- The plate on a welded pedestal that a robot arm is bolted to.
- Datum: the arm's vertical axis; x and y level.
- Arm's foot: 340 (x) by 380 mm (y), 22 mm thick under the heads of four M16 x 40 screws at (±130, ±160). Two 8 mm dowels at (0, ±160) must bring the arm back to its place after service.
- Below, welded on centrally: a tube of 219 x 8 mm, and four gussets on the diagonals, reaching 100 mm out from it.
- A 22.5 mm cable bundle hangs down the axis and comes up again at x = -84. Its clamp, 41 (x) by 68 mm (y), is lowered through the plate on the axis.
- Tilting moment 2,000 Nm, either way.
- 40 a year, indoors.

Across the 260 mm bolt spacing, 2,000 Nm pulls 2,000 / 0.26 / 2 = 3.8 kN on each screw. The screws stand about 97 mm outside the tube. Over a 200 mm strip of 20 mm plate this bends to 28 MPa, even before the gussets help.

The 20 mm also gives the screws 18 mm of thread in the plate itself, so no nuts are needed underneath.

S235 welds well, and a laser cuts the outline: 390 x 440 mm with 50 mm corners taken off, a ledge of 25 to 30 mm round the arm's foot. The M16 threads and the dowel holes are made in a jig, because they decide where the arm stands.

The cable opening is a 150 x 100 mm slot from x = -100 to 50. It passes clamp and loop together and stays 1.5 mm inside the tube's bore. Its edges are broken by 0.3 mm.

The part in build123d (millimetres):

```python
"""Pedestal top."""

import math
from types import SimpleNamespace as Size
from build123d import *

BASE_BOLTS = [(x, y) for x in (-130, 130) for y in (-160, 160)]
BASE_DOWELS = [(0, -160), (0, 160)]
PEDESTAL = Size(tube=219, wall=8, foot=330, t=20, top=(390, 440), corner=50, anchors=270, gusset=10, drain=30)
LOOP = Size(width=84, clamp=80, mouth=[(0, 0, 50), (-50, 0, 50)])  # between its legs; the clamp's underside over the floor; the slot in the pedestal's top
EDGE_BREAK = 0.3  # on cut edges that a hand meets; blanks that are too large to tumble are brushed on both sides
BELOW = (Align.CENTER, Align.CENTER, Align.MAX)


def drill(plane, points, d, depth):
    """Holes that go down from a plane."""
    with Locations(plane), Locations(*points):
        Cylinder(d / 2, depth, align=BELOW, mode=Mode.SUBTRACT)


def band(circles, grow=0):
    """The outline of a band drawn round circles (x, y, radius) that are listed anticlockwise."""
    circles = [(Vector(x, y), r + grow) for x, y, r in circles]
    if len(circles) == 1:
        return Face(Wire.make_circle(circles[0][1], Plane(circles[0][0])))
    pairs = list(zip(circles, circles[1:] + circles[:1]))
    turns = [math.atan2((b - a).Y, (b - a).X) - math.acos((r - s) / (b - a).length) for (a, r), (b, s) in pairs]
    edges = []
    for k, ((a, r), (b, s)) in enumerate(pairs):
        on = lambda centre, radius, turn: centre + Vector(math.cos(turn), math.sin(turn)) * radius
        sweep = (turns[k] - turns[k - 1]) % math.tau
        edges += [Edge.make_three_point_arc(*(on(a, r, turns[k - 1] + sweep * f) for f in (0, 0.5, 1))), Edge.make_line(on(a, r, turns[k]), on(b, s, turns[k]))]
    return Face(Wire(edges))


def break_edges(sheet, t, size):
    """Chamfers a sheet's cut edges on both sides; holes under 15 mm, here those for the dowels, stay square."""
    if size:
        cut = {face for face in sheet.faces() if 2 * face.area < t * sum(edge.length for edge in face.edges())}
        skin = {edge for face in sheet.faces() if face not in cut for edge in face.edges()}
        rims = skin & {edge for face in cut for edge in face.edges()}
        chamfer([edge for edge in sheet.edges() if edge in rims and not (edge.is_closed and edge.radius < 7.5)], size)


edge = EDGE_BREAK

p = PEDESTAL
with BuildPart() as part:
    with BuildSketch():
        Rectangle(*p.top)
        chamfer(vertices(), p.corner)
    extrude(amount=p.t)
    extrude(band(LOOP.mouth), p.t, mode=Mode.SUBTRACT)
    drill(Plane.XY.offset(p.t), BASE_BOLTS, 16, p.t)
    drill(Plane.XY.offset(p.t), BASE_DOWELS, 8, p.t)
    break_edges(part, p.t, edge)

result = part.part
```
